This plate is the floor of a small quadcopter's camera cage and the lower jaw that clamps its four arms. 5,000 are needed a year.

Datum: centre of the electronics stack, nose towards -y, mm.

- Arms lie on top, their roots 16 wide, running out 22° forward and 40.5° aft of the cross axis.
- M3 arm screws from below at (±24.28, -17.66) and (±21.06, 19.61), tightened to 0.8 N m; heads 5.7 across.
- M3 board patterns, 30.5 and 20 square, about the datum.
- M3 standoffs at (±12.6, -68.5) and (±12, -29.2).
- Side plates 2 thick stand in it on tabs 4.5 long, at x ±11.5, y -59.85 and -37.85.
- A soft bumper wraps the nose edge.
- Each rear root presses down near the centre with 53 N at full thrust, and about 150 N in a knock.
- Outdoor use, low mass.

The plate has to spread the arm loads at the rear but only carry a camera cage at the front, so I treat the two ends differently. It is routed from 2.5 mm phenolic laminate.

Under the arms it is widest, about 59 mm, and has no windows, only screw holes. Forward of them it narrows to a nose about 30 mm wide with four lightening windows.

A screw at 0.8 N m pulls with about 1.3 kN. Under a 5.7 mm head on a 3.2 mm hole that is 1,330 / 17.5 = 76 MPa of bearing pressure, which the sheet takes flatwise, so there are no washers.

The tab slots are 2.25 x 4.75 mm, 0.25 mm over the tabs to allow for the sheet's tolerance. A round cutter can't leave square corners, so each corner is relieved with a 1.6 mm circle. The land outside the nose holes is only about 1.3 mm, the price of a narrow nose.

The part in CadQuery (millimetres):

```python
"""Lower plate. The camera floor, and the lower jaw of the arm clamp."""

import math
import cadquery as cq

MAIN_T = 2.5
SIDE_T = 2
M3_CLEAR = 3.2
DIAGONAL = 240
FRONT_MOTOR_Y, REAR_MOTOR_Y = -48, 86.5
MOTOR_X = math.sqrt(DIAGONAL**2 - (REAR_MOTOR_Y - FRONT_MOTOR_Y) ** 2) / 2
FRONT_ARM = (FRONT_MOTOR_Y, -22, 81)
REAR_ARM = (REAR_MOTOR_Y, 40.5, 103)
CAMERA_WIDTHS, CAMERA_PLAY = (19, 20), 0.1
POST_D = 5
NOSE_POST = ((max(CAMERA_WIDTHS) + POST_D) / 2 + CAMERA_PLAY, -68.5)
CAGE_POST = (12, -29.2)
STACK_PATTERNS = (30.5, 20)
LOWER_OUTLINE = [(0, -73.8, 55), (15.6, -71, 2.4), (14.7, -34, 22), (21.3, -24, 4), (26.6, -23.6, 4), (30.3, -14.7, 4), (14.3, -4.3, 8),
                 (26.8, 20.8, 3), (20.5, 26.5, 2.5), (0, 18, 12)]
LOWER_MID_WINDOWS = [[(0, -66, 4), (5.8, -62.8, 2), (0, -53, 1.5)], [(0, -31, 1.5), (7.2, -20.8, 1.2), (0, -19, 3)]]
LOWER_SIDE_WINDOWS = [[(2, -41.5, 2), (2, -48, 2), (8.2, -58.5, 1.2), (8.2, -34.8, 1.5), (5.6, -32.3, 1.2)]]
CAGE_Y = (NOSE_POST[1] + CAGE_POST[1]) / 2
CAGE_INSIDE = 21
TAB_X = 11
TAB_W = 4.5
TAB_PLAY = 0.25
TAB_RELIEF = 1.6
SIDES = (1, -1)


def mirrored(corners):
    return [(-x, y, r) for x, y, r in reversed(corners)]


def whole(half):
    """The corners of a symmetric outline, from its half."""
    return half + mirrored([c for c in half if c[0]])


def rounded(corners):
    """A closed outline through the corners, each rounded by its radius."""
    points = [cq.Vector(x, y) for x, y, _ in corners]
    outline = cq.Workplane("XY")
    for i, (_, _, radius) in enumerate(corners):
        corner = points[i]
        back = (points[i - 1] - corner).normalized()
        ahead = (points[(i + 1) % len(points)] - corner).normalized()
        half_angle = back.getAngle(ahead) / 2
        setback = radius / math.tan(half_angle)
        start = corner + back * setback
        middle = corner + (back + ahead).normalized() * (radius / math.sin(half_angle) - radius)
        end = corner + ahead * setback
        outline = outline.lineTo(start.x, start.y) if i else outline.moveTo(start.x, start.y)
        outline = outline.threePointArc((middle.x, middle.y), (end.x, end.y))
    return outline.close()


def pair(x, y):
    return [(side * x, y) for side in SIDES]


def clamp_screws(arm):
    """The clamp screws of a pair of arms, measured inward from the rotor axes."""
    motor_y, sweep, reach = arm
    angle = math.radians(sweep)
    return pair(MOTOR_X - reach * math.cos(angle), motor_y - reach * math.sin(angle))


CLAMP_SCREWS = clamp_screws(FRONT_ARM) + clamp_screws(REAR_ARM)
STACK_HOLES = [hole for size in STACK_PATTERNS for end in SIDES for hole in pair(size / 2, end * size / 2)]
TALL_POSTS = pair(*NOSE_POST) + pair(*CAGE_POST)
TAB_SLOTS = [slot for end in SIDES for slot in pair((CAGE_INSIDE + SIDE_T) / 2, CAGE_Y + end * TAB_X)]


def tab_slot():
    """A slot for a side plate's tab, relieved at its corners."""
    x, y = (SIDE_T + TAB_PLAY) / 2, (TAB_W + TAB_PLAY) / 2
    r = TAB_RELIEF / 2
    return (
        cq.Workplane("XY")
        .moveTo(-x, y)
        .lineTo(x, y)
        .threePointArc((x + r, y - r), (x, y - TAB_RELIEF))
        .lineTo(x, TAB_RELIEF - y)
        .threePointArc((x + r, r - y), (x, -y))
        .lineTo(-x, -y)
        .threePointArc((-x - r, r - y), (-x, TAB_RELIEF - y))
        .lineTo(-x, y - TAB_RELIEF)
        .threePointArc((-x - r, y - r), (-x, y))
        .close()
        .extrude(MAIN_T)
    )


plate = rounded(whole(LOWER_OUTLINE)).extrude(MAIN_T)

for half in LOWER_MID_WINDOWS:
    plate = plate.cut(rounded(whole(half)).extrude(MAIN_T))
for corners in LOWER_SIDE_WINDOWS:
    plate = plate.cut(rounded(corners).extrude(MAIN_T))
    plate = plate.cut(rounded(mirrored(corners)).extrude(MAIN_T))

for x, y in TAB_SLOTS:
    plate = plate.cut(tab_slot().translate((x, y, 0)))

result = (
    plate.faces(">Z")
    .workplane(origin=(0, 0, 0))
    .pushPoints(TALL_POSTS + CLAMP_SCREWS + STACK_HOLES)
    .hole(M3_CLEAR)
)
```
